- Guides two live copper contact shoes against a turning ring of 50 mm radius, and insulates them from the frame.
- Datum: ring axis height, midway between the shoes; plus is rearward and up.
- Shoes: section 24 mm along the axis by 32 mm high, corners chamfered 4 mm, centred at ±16 mm. They slide radially as they wear.
- Hangs from a plate whose underside is 153 mm up. Two M8 come down at -20 and +40 mm, 68 mm from the axis sideways, reaching 19 mm below the plate.
- The spring holder is bolted to the outer side by two M6, 30 mm above and below. It pulls outward with 138 N.
- An M12 x 1 sensor points at the axis at +44 mm.
- Graphite grease, some heat.
- 10 yearly.

The piece must insulate and guide at once, so it is milled from phenolic laminate, which stands the warmth of the contacts better than most plastics. A metal yoke would need a liner around each shoe.

It is 30 mm thick and sits 3 mm from the ring, so the shoes are guided close to their contact. The pockets have 0.2 mm play in all. Their 4.5 mm corner radius lets an end mill cut them, and clears the shoes' chamfers by 0.08 mm while a shoe is centred. Pushed to one side, a shoe touches the radius with its chamfers' edges 0.02 mm before it meets the flat, so the radius should be 4 mm, from an 8 mm end mill. A 7.8 mm web parts the two.

The plan is 96 x 198 mm, reaching from 45 mm below the axis up to the plate. The springs' 138 N at 153 mm gives 21 N·m. On a 96 x 30 mm section that is about 1.5 MPa.

The M8 threads are 23 mm deep, because laminate threads are weak. The screws fill 19 mm of them, 2.4 diameters. The 21 N·m pries on them over half the thickness, 15 mm, and so pulls each with about 0.7 kN. All threads are cut in a jig.

The model, in CadQuery:

```python
"""Shoe yoke."""

import cadquery as cq

PITCH = {3: 0.5, 4: 0.7, 5: 0.8, 6: 1, 8: 1.25, 10: 1.5}  # ISO coarse threads


def grid(xs, ys):
    return [(x, y) for x in xs for y in ys]


def both(v, middle=0):
    return (middle - v, middle + v)


HEAD_H = 555
AXIS_H = 380
SHEET = 2
PLATE = 20
WALL_H = HEAD_H - SHEET - 2 * PLATE
M8_DEEP = 18
RING_W = 62
RING_L = 72
FLAG_T = 6
SHOE_XS = both(16)
SHOE_W = 32
SHOE_T = 24
YOKE_X = (-38, 58)
YOKE_T = 30
YOKE_DROP = 45
YOKE_R = 8
POCKET_PLAY = 0.2
POCKET_R = 4.5
YOKE_TOP = WALL_H + PLATE - AXIS_H
YOKE_SCREWS = both(30, sum(YOKE_X) / 2)
BRIDGE_SCREWS = grid((0,), both(30))
SENSOR_X = RING_L - RING_W / 2 + FLAG_T / 2
SENSOR_THREAD = (12, 1)


def tapped(body, points, m, deep):
    """A blind thread, drilled three pitches deeper."""
    return (
        body.pushPoints(points)
        .hole(m, deep)
        .pushPoints(points)
        .hole(core(m, PITCH[m]), deep + 3 * PITCH[m])
    )


def core(m, pitch):
    return {8: 6.8}.get(m, round(m - pitch, 2))


def yoke_blank():
    """x runs rearward and y up from the brief's datum; z = 0 is the face toward the ring, and z points outward."""
    pockets = (
        cq.Workplane("XY")
        .pushPoints(grid(SHOE_XS, (0,)))
        .rect(SHOE_T + POCKET_PLAY, SHOE_W + POCKET_PLAY)
        .extrude(YOKE_T)
        .edges("|Z")
        .fillet(POCKET_R)
    )
    return (
        cq.Workplane("XY")
        .moveTo(sum(YOKE_X) / 2, (YOKE_TOP - YOKE_DROP) / 2)
        .rect(YOKE_X[1] - YOKE_X[0], YOKE_TOP + YOKE_DROP)
        .extrude(YOKE_T)
        .edges("|Z and <Y")
        .fillet(YOKE_R)
        .cut(pockets)
    )


YOKE_TAPS = [(YOKE_T / 2, x) for x in YOKE_SCREWS]

yoke = (
    yoke_blank()
    .copyWorkplane(cq.Workplane("XY", origin=(0, 0, YOKE_T)))
    .pushPoints([(SENSOR_X, 0)])
    .hole(SENSOR_THREAD[0])
    .pushPoints(BRIDGE_SCREWS)
    .hole(6)
    .copyWorkplane(cq.Workplane("ZX", origin=(0, YOKE_TOP, 0)))
)
yoke = tapped(yoke, YOKE_TAPS, 8, M8_DEEP + 5)

result = yoke
```
